Each end of a sorting robot shows its state by two light bars, and this piece carries the light from a lamp board to the outside and keeps dust off the lamps. The front panel is 2.5 mm thick; from the middle of its back face (x level, y up, z outward) each slot has an upright from x 3 to 8, y −14 to 16, and an arm along its top out to x 18, y 11 to 16, the second slot being its mirror image, both with 0.15 mm of play all round. The slots' corners are rounded by 1 mm, but by 2 mm where the arm's underside meets the upright, and by 6 mm at the upright's top corner nearest the middle. Two posts 5 mm thick stand back from the panel at (±15, −8) to z −7, where a 42 × 38 mm board is screwed to them. All of it passes through a 44 × 40 mm window in the body, and the yearly need is 2,400.

The board and the panel are already joined by the posts, so this piece needs no fixing of its own. I make it a shallow cup, 42 × 38 mm and 7.2 mm deep, which the board closes and presses against the panel. The posts are 7 mm long: the board would only touch a cup of that depth, and one moulded 0.1 mm short would sit loose. With 0.2 mm more, such a short cup is still squeezed by 0.1 mm, as the board meets the cup before the posts. It clears the body's window by 1 mm all round.

Polycarbonate passes the light and takes knocks at the exposed bars. Moulding gives the cup and both bars in one piece, so there is no joint at the slots for dust to enter.

The walls are 1.5 mm with 1° of draft. The bars stand 2.2 mm proud of the cup and fill the slots to 0.3 mm below the panel's face, so a passing object rubs the panel first. Two 5.3 mm holes let the posts through, and with the slots they hold the cup in place.

The model, in build123d:

```python
"""Lens."""

import functools
import math
from build123d import *

DRAFT = 1
PANEL_T = 2.5
BAR_W, BAR_GAP, BAR_REACH, BAR_TOP, BAR_LOW = 5, 6, 18, 16, -14  # the light bars, a 7 and its mirror
LENS_L, LENS_H, LENS_T, LENS_DEEP = 42, 38, 1.5, 7.2  # 0.2 deeper than the panel's posts, so that the board presses on the cup
LAMP_SCREWS = [(-15, -8), (15, -8)]
LEAN = math.tan(math.radians(DRAFT))
HANGING = (Align.CENTER, Align.CENTER, Align.MAX)


def rounded_outline(points, radii=()):
    """A closed outline; radii gives the corners that are rounded, by their number."""
    with BuildSketch() as outline:
        Polygon(*points, align=None)
        for k, radius in dict(radii).items():
            fillet(outline.vertices().sort_by_distance((*points[k], 0))[0], radius)
    return outline.sketch if outline.sketch.face().normal_at().Z > 0 else Sketch([-outline.sketch.face()])


def run_round(profile, half_x, half_y):
    """A wall's profile (radius, height), run round four corners whose centres lie half_x and half_y out, and filled."""
    box = profile.bounding_box()
    with BuildPart() as body:
        for k, (x, y) in enumerate(((half_x, half_y), (-half_x, half_y), (-half_x, -half_y), (half_x, -half_y))):
            section = (Pos(x, y) * Rot(0, 0, 90 * k) * (Plane.XZ * profile)).face()
            revolve(section, Axis((x, y, 0), (0, 0, 1)), 90)
            extrude(section, amount=2 * (half_x if k % 2 else half_y), dir=Vector(0, -1, 0).rotate(Axis.Z, 90 * k))
        with Locations((0, 0, box.center().Y)):
            Box(2 * half_x, 2 * half_y, box.size.Y)
    return body.part


def light_bars(play=0.0):
    inner, outer, under = BAR_GAP / 2 - play, BAR_GAP / 2 + BAR_W + play, BAR_TOP - BAR_W - play
    top, low, reach = BAR_TOP + play, BAR_LOW - play, BAR_REACH + play
    with BuildSketch() as bars:
        add(rounded_outline([(inner, low), (outer, low), (outer, under), (reach, under), (reach, top), (inner, top)], {0: 1, 1: 1, 2: 2, 3: 1, 4: 1, 5: 6}))
        mirror(about=Plane.YZ)
    return bars.sketch


def lens_block(inset=0.0):
    """The lens as a full block; with the wall as inset, the room in it."""
    r, low, top = 4 - inset, -LENS_DEEP - inset, -inset
    return run_round(rounded_outline([(0, low), (r + (-LENS_DEEP - low) * LEAN, low), (r - (top + LENS_DEEP) * LEAN, top), (0, top)], {2: 2.2 - inset}), LENS_L / 2 - 4, LENS_H / 2 - 4)


@functools.cache
def make_lens():
    """A shallow cup over the lamp board, with two bars that fill the panel's slots."""
    with BuildPart() as lens:
        add(lens_block())
        add(lens_block(LENS_T), mode=Mode.SUBTRACT)
        extrude(light_bars(), amount=PANEL_T - 0.3, dir=(0, 0, 1))
        with Locations(*LAMP_SCREWS):
            Cylinder(2.65, LENS_T, align=HANGING, mode=Mode.SUBTRACT)
    return lens.part


result = make_lens()
```
